- Bearing for one end of a lifting link. Two flat aluminium links raise a launcher, and each end turns on one of these.
- Datum: the side face of a block with an M4 thread. The bush stands on that face and is held by an M4 × 12 screw.
- The link is 4.76 mm thick, with a 7 mm reamed eye. Its inner face runs 0.5 mm off the block.
- The link must turn freely when the screw is tight, and must not slip off over the screw's 7 mm head.
- Load: 175 N across the eye while lifting.
- Motion: up to 52° in 8 s, back and forth, dry.
- Four a year.

If the screw clamped the link itself, the link would bind. The bush is therefore longer than the link is thick. Its barrel is 5.5 mm long against 4.76 mm, which leaves 0.74 mm of side play however tight the screw is.

The barrel is 6.95 mm across, 0.05 mm under the eye. A flange, 11 × 1.5 mm, keeps the link on, which the 7 mm screw head could not do safely. With a 4.1 mm bore for the screw, the wall is 1.4 mm. The whole bush is 7 mm long, so the M4 × 12 screw enters the block by 5 mm.

Free-cutting brass runs dry against aluminium at this speed. The pressure is 175 / (6.95 × 4.76) = 5.3 N/mm². The bush is turned from bar in two set-ups, with small lead-ins so that it enters the eye easily.

The part in build123d (millimetres):

```python
"""Link bush."""

from build123d import *

EDGE = 0.4  # lead-in on turned pieces
FIT = 0.05
LINK_BUSH_L = 5.5
BUSH_FLANGE = 1.5
LINK_BUSH = ((7 - FIT, LINK_BUSH_L), (11, BUSH_FLANGE))
LINK_BUSH_BORE = ((4.1, LINK_BUSH_L + BUSH_FLANGE),)


def overall(steps):
    return sum(step[1] for step in steps)


def contour(steps, inside=False):
    """Radius and z along a stepped shaft or bore, with a lead-in on each edge that stands out."""
    way = -1 if inside else 1
    radii, z, points = [d / 2 for d, _ in steps], 0, []
    for k, (r, (_, long)) in enumerate(zip(radii, steps)):
        before, after = (not 0 <= n < len(steps) or way * (r - radii[n]) > 2 * EDGE for n in (k - 1, k + 1))
        points += [(r - way * EDGE, z), (r, z + EDGE)] if before else [(r, z)]
        z += long
        points += [(r, z - EDGE), (r - way * EDGE, z)] if after else [(r, z)]
    return list(dict.fromkeys(points))


def half_section(steps, bore=()):
    """What a turned piece is revolved from."""
    inner = contour(bore, inside=True) if bore else [(0, 0), (0, overall(steps))]
    with BuildSketch(Plane.XZ, mode=Mode.PRIVATE) as shape:
        Polygon(*contour(steps), *inner[::-1], align=None)
    return shape.sketch


steps = LINK_BUSH
bore = LINK_BUSH_BORE

with BuildPart() as piece:
    revolve(half_section(steps, bore), Axis.Z)

result = piece.part
```
